- Outer of two parallel plates, 58 mm apart, that carry one track's front wheels, swing arms and side guard.
- Datum: the front support screw; (rearward, up) in mm.
- M16 support screws: (0, 0), (228, 17).
- M12 lower wheel axle: (-130, -58).
- M8 shock pins: (-147, 70), (95, 78).
- M8 guard fixings: (45, 12), (350, 40), (350, 2), (-114, 50).
- Idler axle: (-222, 51). Its slider's tongue, 20 high, reaches 13 ahead of the axle and 32 behind. It slides 3 forward and 10 back, along a line falling 18 degrees rearward. On that line a 10 mm spring seat with a 20 mm tab starts 112 behind the axle.
- Bogies swing in this plane, pivoting 128 from each support, up to 12 degrees (front) and 25 degrees (rear) below level.
- Loads: 530 N up at the lower axle; 1.1 kN from the spring.
- Low mass. 400 a year.

Everything here lies in one plane, so a flat 5 mm S355 plate off the laser does the job without bends. The hardest-worked place is the front support, where 530 N acts 130 mm away: 69 N m. A 46 mm boss round the 16.5 mm hole has a section modulus of about 1,680 mm³, which gives 41 MPa and leaves plenty for blows and side loads.

The outline is a set of straight-sided links between bosses. It keeps high between the two supports, so the bogies can swing up beneath it, and a slim tail reaches back to the two rear guard fixings.

The idler's slot is 58 mm long, which is the 45 mm tongue plus 13 mm of travel, so its ends are the slide's stops. Both slots are 20.4 mm high, for 0.2 mm of play above and below. Four windows between the bosses take out metal that carries little.

The part in CadQuery (millimetres):

```python
"""Outer frame plate. x points rearward and y up; the front support screw, the brief's datum, lies at (-166, 163)."""

import math
import cadquery as cq

PLATE = 5
HEAVY = 10
CLEAR = {3: 3.4, 4: 4.5, 5: 5.5, 6: 6.6, 8: 9, 12: 12.5, 16: 16.5}
CLOSE_8 = 8.4  # ISO 273, fine
PLAY = 0.2  # of the slider's tongue and the spring seat's tab in their slots, each side
IDLER = (-388, 214)
LOWER = (-296, 105)
RECOIL_ANGLE, RECOIL_RANGE = -18, (-3, 10)  # the slide points rearward, halving the belt's bend: 1 mm of it gives 1.8 of belt
SLIDER_FRONT = 13
SLIDER_BACK = 32
TONGUE_H = 20
RECOIL_SPRING = dict(fitted=80, wire=7, coils=7, coil_d=28)  # 159 N/mm, 84 free: 640 N here, which is 350 N in the belt; 2230 N right back
CROSS_SHAFTS = [(-166, 163), (62, 180)]
SHOCK_ANCHORS = [(-313, 233), (-71, 241)]
SIDE_STUDS = [(-121, 175), (184, 203), (184, 165)]
BUFFER_AT = (-280, 213)


def polar(centre, length, degrees):
    return centre[0] + length * math.cos(math.radians(degrees)), centre[1] + length * math.sin(math.radians(degrees))


def bearing_of(a, b):
    """The direction from a to b, in degrees."""
    return math.degrees(math.atan2(b[1] - a[1], b[0] - a[0]))


RECOIL_SEAT = SLIDER_BACK + RECOIL_SPRING["fitted"]  # from the idler's axle


def link(*bosses):
    """A plate whose outline wraps round circles (centre, radius), given anticlockwise."""
    pairs = list(zip(bosses, bosses[1:] + bosses[:1]))
    leave = [bearing_of(p, q) - math.degrees(math.acos((ra - rb) / math.dist(p, q))) for (p, ra), (q, rb) in pairs]
    outline = cq.Workplane("XY").moveTo(*polar(*bosses[0], leave[-1]))
    for k, ((centre, r), (after, r_after)) in enumerate(pairs):
        middle = leave[k - 1] + (leave[k] - leave[k - 1]) % 360 / 2
        outline = outline.threePointArc(polar(centre, r, middle), polar(centre, r, leave[k]))
        outline = outline.lineTo(*polar(after, r_after, leave[k]))
    return outline.close().extrude(PLATE)


outer = True

front, rear = CROSS_SHAFTS
plate = (
    link((polar(IDLER, -6, RECOIL_ANGLE), 24), (LOWER, 17), (front, 23), (SHOCK_ANCHORS[0], 13))
    .union(link((front, 23), (SIDE_STUDS[0], 16), (SHOCK_ANCHORS[1], 13)))
    .union(link(((-120, 195), 20), (rear, 17), (SHOCK_ANCHORS[1], 13)))
    .union(cq.Workplane("XY").moveTo(*rear).circle(23).extrude(PLATE))
)
if outer:
    plate = plate.union(link((rear, 15), (SIDE_STUDS[2], 11), (SIDE_STUDS[1], 11)))
    plate = plate.cut(link(((104, 181), 4), ((160, 183), 11)))
plate = (
    plate
    .cut(link(((-333, 177), 6), ((-296, 136), 6), ((-299, 194), 6), ((-322, 205), 6)))
    .cut(link(((-249, 139), 6), ((-207, 163), 13), ((-249, 187), 6)))
    .cut(link(((-92, 199), 6), ((6, 194), 3), ((-72, 215), 6)))
)
for start, end in ((RECOIL_RANGE[0] - SLIDER_FRONT, RECOIL_RANGE[1] + SLIDER_BACK), (RECOIL_SEAT, RECOIL_SEAT + HEAVY + 2 * PLAY)):
    slot = (  # for the slider's tongue and the spring seat's tab
        cq.Workplane("XY")
        .box(end - start, TONGUE_H + 2 * PLAY, PLATE, centered=(False, True, False))
        .rotate((0, 0, 0), (0, 0, 1), RECOIL_ANGLE)
        .translate((*polar(IDLER, start, RECOIL_ANGLE), 0))
    )
    plate = plate.cut(slot)

for points, diameter in (
    (CROSS_SHAFTS, CLEAR[16]),
    ([LOWER], CLEAR[12]),
    (SHOCK_ANCHORS + (SIDE_STUDS + [BUFFER_AT] if outer else []), CLOSE_8),
):
    plate = plate.cut(cq.Workplane("XY").pushPoints(points).circle(diameter / 2).extrude(PLATE))

result = plate
```
